A drone's arm ends in a flat 10 mm thick and 32 mm wide. This part joins an upright motor to the top of it. Datum: the motor's axis, x along the arm.

- Motor foot: four M3 threads, 5 mm deep, on a 19 mm circle at 45° to the arm. M3 x 8 screws enter from the arm's side, and the arm has room for their heads.
- A 5.7 mm screw head on the motor's axis stands 0.5 mm out of the foot and turns with the shaft.
- Four M3 screws clamp through the arm at x = ±19.5, y = ±11.
- The motor pulls up with 26 N and twists with 0.4 N m.
- 600 a year, cheap enough to replace after a crash.

The screws set the thickness. An M3 x 8 screw through 3 mm of plate fills the motor's 5 mm thread exactly, so the part is routed from 3 mm phenolic laminate. Aluminium would carry heat better, but it costs more for a piece that crashes use up.

The motor lifts the plate off the arm, so it bends between the clamp screws, 39 mm apart. With 24 mm of width left beside the centre hole, 26 x 39 / 4 over 24 x 3² / 6 gives 7 MPa.

The outline is 50 x 32 mm with 5 mm corners. It matches the arm's width and leaves 5 mm from the clamp holes' centres to the nearest edge. An 8 mm eye gives the turning screw head more than 1 mm all round. All eight screw holes are 3.2 mm.

The part in FreeCAD (millimetres):

```python
"""Upper motor plate."""

import math

import FreeCAD as App
import Part
from FreeCAD import Vector

M3_CLEAR = 3.2
PLATE_T = 3
PADDLE_L = 50
PADDLE_W = 32
TIP_SCREWS = (39, 22)  # pitch along and across the arm
PLATE_EYE_D = 8
MOTOR_PCD = 19  # four M3, the usual face of this motor size


def both(*points):
    """Each point of the right side, after its twin on the left."""
    return [(x, side * y) for x, y in points for side in (-1, 1)]


def grid(dx, dy):
    return both((-dx / 2, dy / 2), (dx / 2, dy / 2))


MOTOR_HOLES = [
    (MOTOR_PCD / 2 * math.cos(math.radians(angle)), MOTOR_PCD / 2 * math.sin(math.radians(angle)))
    for angle in (45, 135, 225, 315)
]


def hole(x, y, radius):
    return Part.makeCylinder(radius, PLATE_T + 2, Vector(x, y, -1))


corner_hole = M3_CLEAR

plate = Part.makeBox(PADDLE_L, PADDLE_W, PLATE_T, Vector(-PADDLE_L / 2, -PADDLE_W / 2, 0))
plate = plate.makeFillet(5, [e for e in plate.Edges if abs(e.Length - PLATE_T) < 1e-6])

holes = [hole(0, 0, PLATE_EYE_D / 2)]
holes += [hole(x, y, M3_CLEAR / 2) for x, y in MOTOR_HOLES]
holes += [hole(x, y, corner_hole / 2) for x, y in grid(*TIP_SCREWS)]

result = plate.cut(holes)
Part.show(result)
```
